A tapered, hollow gusset carries a robot's long beam from its riser. This is the gusset's rear wall, and the robot's services hang on it. Datum: the middle of the gusset's bottom face, x along the beam, y to the rear, z up. The wall's outer face is at y = 105.

- It is joined to a bottom flange with its top at z = 22, to the beam's underside at z = 585, and to a root web whose outer face is at x = -380.
- A sloping plate, 8 mm thick, closes the gusset from x = 392, z = 22, rising at 18° to the beam.
- Two inner webs, 8 mm thick, meet its inner face from x = 370 and x = 1,150.
- Bending at the riser's edge is 14 kN m, shared with an equal front wall.
- Three connectors centre on x = 1,220, at z = 395, 470 and 535. Their M5 holes are 132 mm apart along x and 66, 45 and 45 mm apart in height.
- Two air units: M5 at x = 800 ± 38 and -150 ± 38, z = 445.
- Hose clips: M5 at x = -250, 150, 550 and 950, z = 535.
- Earth point: M6 at x = 1,030, z = 395.
- The inside is closed after welding.

Because the inside can't be reached later, every service screw needs a thread in the wall itself. An 8 mm plate gives M5 ten turns and M6 eight, so no nuts or welded bosses are needed.

Six of the connectors' holes, at x = 1,154, meet the middle of an inner web's edge, which stands from x = 1,150 to 1,158. If they ended at the wall's inner face, a tap couldn't run out, and the web's welds would spoil threads cut before them. So all twelve connector holes are drilled and tapped from outside after welding, and these six go 15 mm deep, the last 7 mm in the web's edge. A tap with a lead of three turns needs 2.4 mm there, and the wall's whole 8 mm gets full thread. The 4.2 mm drill leaves 1.9 mm of web on each side. The web's designer is asked to allow for these six holes, with solid metal behind them, and to have the web set within 1 mm of its place. Moving the connectors clear of the web instead would take them off x = 1,220.

The same thickness is ample for the load. Half of 14 kN m on a section 563 mm deep gives 7,000,000 / (8 x 563² / 6) = 17 MPa.

The outline is laser cut from S235. It follows the flange, the upper face of the 18° sloping plate and the beam. At the far end it stops with a blunt edge 10 mm high, since a feather edge would burn away in welding. The 20 M5 and one M6 threads are cut in a jig, the connectors' twelve after welding, which keeps the patterns true to the bought units.

The model, in FreeCAD:

```python
"""Gusset back."""

import math
import FreeCAD as App
import Part
from FreeCAD import Vector

Y = Vector(0, 1, 0)


def polar(radius, degrees):
    return radius * math.cos(math.radians(degrees)), radius * math.sin(math.radians(degrees))


def both(size):
    return -size / 2, size / 2


FLANGE_STOCK = 3  # on a flange's seat, milled away after welding
FLANGE_T = 25 - FLANGE_STOCK
GUSSET_H = 585
GUSSET_W = 210
GUSSET_WALL = 8
GUSSET_ROOT = -380
GUSSET_KNEE = 392
GUSSET_SLOPE = 18
GUSSET_TIP_H = 10
SLOPE_START = (GUSSET_KNEE + polar(GUSSET_WALL, 90 + GUSSET_SLOPE)[0], FLANGE_T + polar(GUSSET_WALL, 90 + GUSSET_SLOPE)[1])
BACK = GUSSET_W / 2

# A pattern of screws: thread, and where they enter the back in x and z
POWER_CONNECTOR, SIGNAL_CONNECTOR, CONNECTOR_X, CONNECTOR_ZS = (120, 66, 70), (120, 45, 57), 1220, (395, 470, 535)
EARTH_AT = (CONNECTOR_X - 190, CONNECTOR_ZS[0])
EARTH_SCREW = (6, [EARTH_AT])
CONNECTOR_SCREWS = (5, [(CONNECTOR_X + x, z + dz) for z, size in zip(CONNECTOR_ZS, (POWER_CONNECTOR, SIGNAL_CONNECTOR, SIGNAL_CONNECTOR))
                        for x in both(size[0] + 12) for dz in both(size[1])])
FILTER_X = 800
REGULATOR_X = -150
AIR_Z = 400
AIR_UNIT_SCREWS = (5, [(x + dx, AIR_Z + 45) for x in (FILTER_X, REGULATOR_X) for dx in both(76)])
HOSE_CLIP_XS = (-250, 150, 550, 950)
HOSE_CLIP_Z = 555
HOSE_CLIP_SCREWS = (5, [(x, HOSE_CLIP_Z - 20) for x in HOSE_CLIP_XS])


def tapped_holes(screws, through):
    """Threads right through a wall of that thickness."""
    d, seats = screws
    return [Part.makeCylinder(d / 2, through, Vector(x, BACK, z), -Y) for x, z in seats]


def outline(*corners):
    """A face in x and z through corners (x, z)."""
    points = [Vector(x, 0, z) for x, z in corners]
    return Part.Face(Part.makePolygon(points + points[:1]))


def extrude_y(face, y):
    """Extrudes a face in x and z from one y to another."""
    return face.translated(Y * y[0]).extrude(Y * (y[1] - y[0]))


def gusset_sketch():
    tip = SLOPE_START[0] + (GUSSET_H - GUSSET_TIP_H - SLOPE_START[1]) / math.tan(math.radians(GUSSET_SLOPE))
    return outline((GUSSET_ROOT, FLANGE_T), (SLOPE_START[0], FLANGE_T), SLOPE_START, (tip, GUSSET_H - GUSSET_TIP_H), (tip, GUSSET_H), (GUSSET_ROOT, GUSSET_H))


def make_gusset_back():
    side = extrude_y(gusset_sketch(), (BACK - GUSSET_WALL, BACK))
    # The connectors' threads are cut after welding; the six at x = 1154 are drilled 7 mm on into the inner web's edge
    holes = []
    for screws in (CONNECTOR_SCREWS, AIR_UNIT_SCREWS, HOSE_CLIP_SCREWS, EARTH_SCREW):
        holes += tapped_holes(screws, through=GUSSET_WALL)
    return side.cut(holes)


result = make_gusset_back()
Part.show(result)
```
